A short circuit has to open a household circuit breaker at once. A coil then pulls this piece upward, and it drives a brass rod into the latch. Datum: the lower face of the fixed core above it.
- It slides in a plastic tube of 5.64 mm bore with a floor 13.9 mm below the datum, and must travel 2.4 mm.
- The yoke's lower flange surrounds the tube from 10.9 to 12.4 mm below the datum. The magnetic path through it should hold over the whole stroke.
- The rod is 16.4 mm long with a head 2.8 mm across and 0.6 mm thick. It lies loose, and at rest its tip must stand 8 mm above the datum.
- A return spring, 2.7 mm outside and 4.6 mm long when solid, sits between the rod's head and the fixed core.
- The piece must let go when the current stops.
- Damp air, -5 to 40 °C. We need 2 million a year.

The core has to carry flux, lose it again, and hold both rod and spring. Low-carbon steel does the first two. A plain cup can be cold headed from wire, with no cutting, which suits two million a year. Zinc protects it from rust.

It is 5.5 mm in diameter, so it has 0.07 mm all round in the tube. The length is the tube's depth less the stroke: 13.9 - 2.4 = 11.5 mm. Pulled fully up, its lower end is still 0.6 mm inside the yoke's flange, so the flux keeps its short way across.

The well is 3 mm wide, for the rod's head and the spring. It is 6 mm deep because the rod's tip must stand 8 mm up: 16.4 - 8 - 2.4 = 6. With the core closed, the spring has 6 - 0.6 = 5.4 mm, more than its solid 4.6 mm, so it never blocks the stroke. A wall of 1.25 mm remains round the well as the pole face.

CAD program (OpenSCAD, mm):

```openscad
// Moving core. Z points up from its lower end, which at rest lies 13.9 mm below the datum.

$fn = 96;

CORE_D = 5.5;
CORE_L = 11.5;
WELL = [3, 6];  // diameter, depth

eps = 0.01;

module moving_core() {
    difference() {
        cylinder(d = CORE_D, h = CORE_L);
        // bored from its top
        translate([0, 0, CORE_L - WELL[1]])
            cylinder(d = WELL[0], h = WELL[1] + eps);
    }
}

moving_core();
```
